A finger-tightened nut is wanted to clamp a 3.175 mm tube into a bottle cap. The tube is fed in from above, often curled, and passes right through.

All heights are from the port's floor. The port is 1/4-28 UNF, with its mouth at 8.3 mm and full thread from 2.6 to 8.1 mm. On the floor stands a ferrule: a base 5.1 mm across and 1.9 mm high, then a nose that tapers from 4.5 mm to 4.1 mm at 3.2 mm high. The nut must close the nose's tip by about 0.4 mm on the diameter, then stop on the base, and must release when undone.

Fingers apply up to 0.4 N m. An accessory 18 mm wide may sit 20 mm away, centre to centre. Nothing may rise above 31 mm. Expect solvent splashes and autoclaving at 121 °C. Each cap has two, so 40,000 a year.

Torque picks the material. At the thread's root, 5.2 mm outside and 3.6 mm inside, 0.4 N m gives about 19 MPa in shear. That is near polypropylene's limit and well within PEEK's. At 40,000 a year it is moulded, which wastes little of a costly resin.

The cone in the tip opens to 4.5 mm and leans 17 degrees a side. From first touch to the ferrule's base the nut travels 0.65 mm, which closes the nose by 0.4 mm. The angle is too steep to lock, so the nut lets go when undone.

The bore is narrowest, 3.4 mm, at the top of the cone and widens both ways, so core pins can draw from both ends. A 5.3 mm mouth with a funnel guides the tube and thins the head's wall.

The head is 9.6 mm across, which leaves 6.2 mm to the accessory. Its 32 ribs run along the pull; two sliding jaws form the thread.

CAD program (OpenSCAD, mm):

```openscad
// Tube nut: z = 0 at its tip, which stands 1.9 mm above the port's floor when tight.

$fn = 96;

UNF_D = 6.35;
DRAFT = 1;
FINE_DRAFT = 0.6;  // on the nut's parallel head and knurl
NUT_H = 22;
SHANK_H = 12;
HEAD_D = 9.6;
HEAD_R = 1;
ROOT_R = 0.4;  // under the head and in the funnel
RIBS = 32;
GROOVE_R = 0.22;
MOUTH_D = 5.3;
MOUTH_DEEP = 7.5;
FUNNEL_H = 1.5;
TIP_D = 5.3;  // chamfered to start the thread
CONE_D = 4.5;
CONE_ANGLE = 17;  // steeper than the ferrule, so that it closes the nose, and too steep to lock on it
THROAT_D = 3.4;
BORE_D = 3.65;  // the bore widens from the cone to the funnel, for draft
CONE_H = (CONE_D - THROAT_D) / 2 / tan(CONE_ANGLE);

head_h = NUT_H - SHANK_H;
funnel_z = NUT_H - MOUTH_DEEP;
lean = head_h * tan(FINE_DRAFT);
eps = 0.01;

// The rounded top edge of the head, from its side to its top.
arc_steps = 12;
arc_x = HEAD_D / 2 - lean - HEAD_R * tan(45 - FINE_DRAFT / 2);
head_arc = [
    for (i = [0:arc_steps])
        let (a = FINE_DRAFT + (90 - FINE_DRAFT) * i / arc_steps)
            [arc_x + HEAD_R * cos(a), NUT_H - HEAD_R + HEAD_R * sin(a)]
];

module section() {
    // Rounds the inner corners only: under the head and in the funnel
    offset(r = -ROOT_R, $fn = 48) offset(delta = ROOT_R)
        polygon(concat(
            [[CONE_D / 2, 0], [TIP_D / 2, 0],  // tip
             [UNF_D / 2, (UNF_D - TIP_D) / 2], [UNF_D / 2, SHANK_H],  // thread
             [HEAD_D / 2, SHANK_H]],
            head_arc,  // head
            [[MOUTH_D / 2, NUT_H], [MOUTH_D / 2 - MOUTH_DEEP * tan(DRAFT), funnel_z],  // mouth
             [BORE_D / 2, funnel_z - FUNNEL_H], [THROAT_D / 2, CONE_H]]
        ));
}

// Straight knurl
module knurl() {
    for (i = [0:RIBS - 1])
        rotate([0, 0, (i + 0.5) * 360 / RIBS])
            translate([HEAD_D / 2, 0, SHANK_H - eps])
                cylinder(h = head_h + eps, r1 = GROOVE_R - eps * tan(FINE_DRAFT),
                         r2 = GROOVE_R + lean, $fn = 24);
}

difference() {
    rotate_extrude() section();
    knurl();
}
```
